- Outer ply of the left ear of a plush mouse for cats. The ear should stand about 30 mm above the fur and look cupped from the front.
- Datum: the ear's root on the head seam; across and up, with the ear laid flat.
- Head seam: runs across the head and down the cheek. It can grip the ear over a short width near the root, and a slot of 4.4 x 7.6 mm through the hard shell below leaves room for what hangs under the seam.
- Lining: a second ply, 1.5 mm thick, sewn to the hollow side round the rim.
- Cats bite and pull it with up to 30 N.
- 200,000 a year.

A cupped ear that stands up by itself needs a curl, because a flat strip of cloth folds over. The ply is cut flat and then curled to a radius of 7.5 mm on its hollow side, where the lining lies. The outer edge stays flat.

Fabric 1.5 mm thick is cut on a steel-rule die, which gives the whole outline in one stroke. Laid flat, the ear is about 17.5 mm wide and rises 32 mm above its root to a round tip.

The pull goes into a tongue 5 to 6.5 mm wide, which fits the shell's slot and runs down to 9 mm below the root. It is caught in the head seam. Whether cloth and stitches hold 30 N has to be tested.

CAD program (build123d, mm):

```python
"""Left ear."""

import math
from build123d import *

EAR_PLY, EAR_FLAT, EAR_CURL_R, EAR_CURL = 1.5, 1, 7.5, 110  # two plies lie flat in the seam, and from EAR_FLAT inward curl ahead
EAR_RIM = [(-2.5, -3.5), (-3, 7), (-3, 18), (-2, 24), (0.5, 28.5), (3.5, 31), (7, 32), (10.5, 31), (13, 28.5), (14.5, 22), (13.5, 10), (12, 0)]
EAR_ROOT = [(8, 1), (4, 0.5), (0, -1.5)]
EAR_TONGUE = [(4, -7.5), (-0.5, -9)]  # the allowance that is caught in the seam


def ear_outline(tongue):
    """The runs of a ply's outline, each a list of points across and up."""
    rim = Edge.make_spline(EAR_RIM)
    root = [Vector(p) for p in (EAR_RIM[-1], *EAR_ROOT[:2], *(EAR_TONGUE if tongue else EAR_ROOT[2:]), EAR_RIM[0])]
    return [[rim @ (k / 80) for k in range(81)], *[[a + (b - a) * (k / 8) for k in range(9)] for a, b in zip(root, root[1:])]]


def curled(across, up, r):
    """Where a point of the flat ear comes to lie, r from the axis about which it curls."""
    angle = max(across - EAR_FLAT, 0) / EAR_CURL_R
    return Vector(EAR_PLY / 2 + EAR_CURL_R - r * math.cos(angle), min(across, EAR_FLAT) + r * math.sin(angle), up)


def ear_ply(r, tongue):
    """A ply of the right ear, cut flat and curled to r on its hollow side."""
    outer, inner = -EAR_CURL_R, EAR_FLAT + EAR_CURL_R * math.radians(EAR_CURL)
    with BuildPart() as strip:
        with BuildSketch():
            with BuildLine():
                for radius in (r, r + EAR_PLY):
                    Line(curled(outer, 0, radius), curled(EAR_FLAT, 0, radius))
                    ThreePointArc([curled(across, 0, radius) for across in (EAR_FLAT, (EAR_FLAT + inner) / 2, inner)])
                for end in (outer, inner):
                    Line(curled(end, 0, r), curled(end, 0, r + EAR_PLY))
            make_face()
        extrude(amount=40, both=True)
    rules = [Wire([Edge.make_spline([curled(p.X, p.Y, radius) for p in run], parameters=list(range(len(run)))) for run in ear_outline(tongue)])
             for radius in (r - 0.5, r + EAR_PLY + 0.5)]
    parts = strip.part.split(Shell.make_loft(rules, ruled=True), keep=Keep.ALL)
    return min(parts, key=lambda part: part.bounding_box().size.Z)


def make_right_ear():
    return ear_ply(EAR_CURL_R, tongue=True)


piece = make_right_ear()

with BuildPart() as left:
    add(piece)
    mirror(about=Plane.XZ, mode=Mode.REPLACE)

result = left.part
```
